A camera arm in a model aeroplane has two side plates, 2.4 mm thick and 36 mm apart inside, and only one of them is driven. This upright part ties them together near the hinge, so that the other follows with its share, about 0.05 N m in a 3 g pull. From the part's middle, each side plate offers slots of 3.0 × 2.6 mm at 4.6 mm above and below, and a 2.2 mm hole for an M2 screw between them. Three camera and servo leads run lengthwise through the part near mid-width, and their plugs, 7.9 × 2.7 mm in section, must be threaded through at assembly. A fixed bracket stands 7.8 mm below the middle when the arm is down. Vibration is constant, and the arm must come apart for repair. Yearly need: 300.

Two things share a small plate: a stiff joint at each end and a hole big enough for a plug. The plate is 13 mm high, which covers the outer tabs with 0.5 mm to spare and stays 1.3 mm above the bracket.

It is laser cut from 2.4 mm ABS. A screw into the sheet's edge would leave 0.2 mm walls, so each end has a T-slot for an M2 lock nut. The slot is 3.9 mm wide and grips the nut by its flats, and the nylon ring resists vibration. Two 2.8 mm tabs beside each screw take the shear, so the screw only clamps.

The window is 13 × 6 mm with 2 mm corners and passes a plug with room for leads already in place. It sits 1 mm above the middle, leaving 2.5 mm of sheet above and 4.5 mm below. About 5 mm remains between the window and each T-slot.

CAD program (build123d, mm):

```python
"""Arm cross plate, drawn lying flat: +x is up in the arm, and y runs from side plate to side plate."""

from build123d import *

SHEET = 2.4  # 3/32 inch haircell ABS
TAB = 2.8
TAB_PITCH = 9.2
TAB_LEAD = 0.3  # chamfer on a tab's tip
M2_PITCH = 0.4
M2_CLEAR = 2.2
FRAME_SCREW = 8  # length
NUT_FLATS = 4
LOCK_NUT_HEIGHT = 2.8  # M2 nylon-insert nut of the DIN 985 pattern
NUT_SEAT = FRAME_SCREW - SHEET - LOCK_NUT_HEIGHT - 2 * M2_PITCH  # from the plate's edge to the nut, so that two threads pass its ring
NUT_SLOT = NUT_FLATS - 0.1  # the nut is pushed in corner first, and the slot holds it by its flats
ARM_HALF = 18  # to the inner faces of the side plates, which take the retract servo and its horn between them
CROSS_HEIGHT = 13
CROSS_WINDOW, CROSS_WINDOW_Z = (6, 13), 1  # the leads and their plugs pass here


def rounded(corners):
    """A polygon through (x, y, radius) corners."""
    with BuildSketch() as shape:
        points = [c[:2] for c in corners]
        turning = sum(a[0] * b[1] - a[1] * b[0] for a, b in zip(points, points[1:] + points[:1]))
        Polygon(*(points if turning > 0 else points[::-1]), align=None)
        for x, y, radius in corners:
            if radius:
                fillet(shape.vertices().sort_by_distance((x, y, 0))[0], radius)
    return shape.sketch


def panel(x0, x1, y0, y1):
    return rounded([(x0, y0, 0), (x1, y0, 0), (x1, y1, 0), (x0, y1, 0)])


def tab(width):
    """A tab that stands on y = 0, with a lead-in at its tip."""
    with BuildSketch() as shape:
        Rectangle(width, SHEET, align=(Align.CENTER, Align.MIN))
        chamfer(shape.vertices().group_by(Axis.Y)[-1], TAB_LEAD)
    return shape.sketch


def t_slot():
    """The room for a frame screw and its lock nut, below an edge on y = 0."""
    with BuildSketch() as shape:
        Rectangle(M2_CLEAR, FRAME_SCREW - SHEET + 0.7, align=(Align.CENTER, Align.MAX))
        with Locations((0, -NUT_SEAT)):
            Rectangle(NUT_SLOT, LOCK_NUT_HEIGHT + 0.25, align=(Align.CENTER, Align.MAX))
    return shape.sketch


def cross_plate(x0, x1, half, screws):
    """A plate between two side plates at y = -half and half, with two tabs and a T-slot at each screw."""
    edges = [Location((x, side * half), 90 - 90 * side) for x in screws for side in (-1, 1)]
    with BuildSketch() as shape:
        add(panel(x0, x1, -half, half))
        with Locations(*edges):
            with GridLocations(TAB_PITCH, 0, 2, 1):
                add(tab(TAB))
            add(t_slot(), mode=Mode.SUBTRACT)
    return shape.sketch


with BuildPart() as part:
    with BuildSketch():
        add(cross_plate(-CROSS_HEIGHT / 2, CROSS_HEIGHT / 2, ARM_HALF, [0]))
        with Locations((CROSS_WINDOW_Z, 0)):
            RectangleRounded(*CROSS_WINDOW, 2, mode=Mode.SUBTRACT)
    extrude(amount=SHEET)

result = part.part
```
